Each of a rover's two wings turns on a pair of these arms, 24 a year, and the arm also has to stop and latch the wing. Measure from the hinge pin's axis with the wing open. The pin is 5 mm, locked by a 2 mm cross pin, and there is 11 mm of room along it. The wing's underside lies 14 mm below the axis and droops 6.5°, with M3 screws 26 and 50 mm out. The deck's edge is 13 mm inboard and its underside 9 mm down; the open wing must rest there, adjustably. A 1.3 mm spring wire hooks in 4.75 mm inboard and 11.5 mm down. After folding through 180°, a sprung 3 mm latch pin, level with the axis and with its tip 18 mm inboard, must catch the arm by itself. Carried upside down, a wing pulls on its latch with 0.8 N m.

Stop, arm and latch finger all lie in one plane across the pin, so the leaf is a single outline milled from 7075, 10 mm thick. It is the same from both faces, and one part serves all four hinges.

The arm is 6 mm deep and 57 mm long, with two M3 threads for the wing. Inboard, a heel passes under the deck with 1.5 mm to spare. An M3 set screw in it, 27 mm from the axis, meets the deck and sets the droop.

The finger reaches 20 mm out. Folded, it points inboard and lies under the last 2 mm of the latch pin; a 3.5 mm ramp on its nose pushes the pin back on the way. The 0.8 N m makes 42 N there. At 12.5 mm from the barrel, where the section is 10 x 4.1 mm, that bends it with 19 MPa, little for 7075.

A 1.6 mm hole takes the spring wire. Black anodising finishes it.

The model, in CadQuery:

```python
"""Wing leaf."""

from math import cos, radians, sin, tan
import cadquery as cq

BARREL_R = 6.5
DROOP = 6.5
LEAF_W = 10
WING_T = 5
WING_DROP = 9
WING_SCREWS, ARM_L, ARM_T = (26, 50), 57, 6
PIN_D = 5
CROSS_PIN = (2, 12)
COIL_R = 4.75
SPRING_LEG = 11.5
TANG_HOLE = 1.6
HEEL_Y, HEEL_TOP, STOP_Y, STOP_L = -31, -10.5, -27, 8  # the wing leaf reaches under the deck, and its set screw sets the droop
FINGER_L, FINGER_Z = 20, (2.1, 5.7)  # on the wing leaf; with the wing folded it lies under the latch's pin
FINGER_NOSE, FINGER_RAMP = 0.7, 3.5  # as the wing is folded, the ramp pushes the sprung pin back


def drooped(y, z):
    """A point of the open wing's section, in the hinge's frame."""
    a = radians(DROOP)
    return y * cos(a) + z * sin(a), z * cos(a) - y * sin(a)


def rounded(corners):
    """A closed outline through corners (x, y, radius)."""
    points, arcs = [cq.Vector(x, y) for x, y, _ in corners], []
    for before, at, after, (_, _, r) in zip(points[-1:] + points, points, points[1:] + points[:1], corners):
        u, v = (before - at).normalized(), (after - at).normalized()
        half = u.getAngle(v) / 2
        arcs.append((at + u * (r / tan(half)), at + (u + v).normalized() * (r / sin(half) - r), at + v * (r / tan(half))) if r else (at,))
    outline = cq.Workplane("XY").moveTo(arcs[0][0].x, arcs[0][0].y)
    for i, arc in enumerate(arcs):
        if i > 0:
            outline = outline.lineTo(arc[0].x, arc[0].y)
        if len(arc) > 1:
            outline = outline.threePointArc(arc[1], arc[2])
    return outline.close()


SEAT = -WING_DROP - WING_T  # the wing's underside, square to the wing
TANG_AT = (-COIL_R, -SPRING_LEG)


def wing_leaf_outline():
    """Heel, arm and finger round the barrel."""
    on_seat = lambda y, below=0: (y, (SEAT - below) / cos(radians(DROOP)) - y * tan(radians(DROOP)))
    finger = [(BARREL_R, FINGER_Z[0], 2.2), (FINGER_L, FINGER_Z[0], 0.2), (FINGER_L, FINGER_Z[0] + FINGER_NOSE, 0.5), (FINGER_L - FINGER_RAMP, FINGER_Z[1], 1.5), (2, BARREL_R, 0)]
    return rounded([(-BARREL_R, BARREL_R, BARREL_R), (-BARREL_R, HEEL_TOP, 2.2), (HEEL_Y, HEEL_TOP, 1), (*on_seat(HEEL_Y, ARM_T), 1),
                    (*drooped(ARM_L, SEAT - ARM_T), 2), (*drooped(ARM_L, SEAT), 0), (*on_seat(BARREL_R), 2.2), *finger])


leaf = (
    wing_leaf_outline()
    .moveTo(0, 0).circle(PIN_D / 2)
    .moveTo(*TANG_AT).circle(TANG_HOLE / 2)
    .extrude(LEAF_W / 2, both=True)
)

cross_pin = cq.Workplane("YZ", origin=(-BARREL_R - 1, 0, 0)).circle(CROSS_PIN[0] / 2).extrude(2 * BARREL_R + 2)

seat = cq.Plane(origin=(*drooped(0, SEAT), 0), xDir=(*drooped(1, 0), 0), normal=(*drooped(0, 1), 0))
wing_screws = cq.Workplane(seat).pushPoints([(y, 0) for y in WING_SCREWS]).circle(3 / 2).extrude(2 * ARM_T, both=True)

stop_screw = cq.Workplane("XZ", origin=(STOP_Y, HEEL_TOP, 0)).circle(3 / 2).extrude(STOP_L)

result = leaf.cut(cross_pin).cut(wing_screws).cut(stop_screw)
```
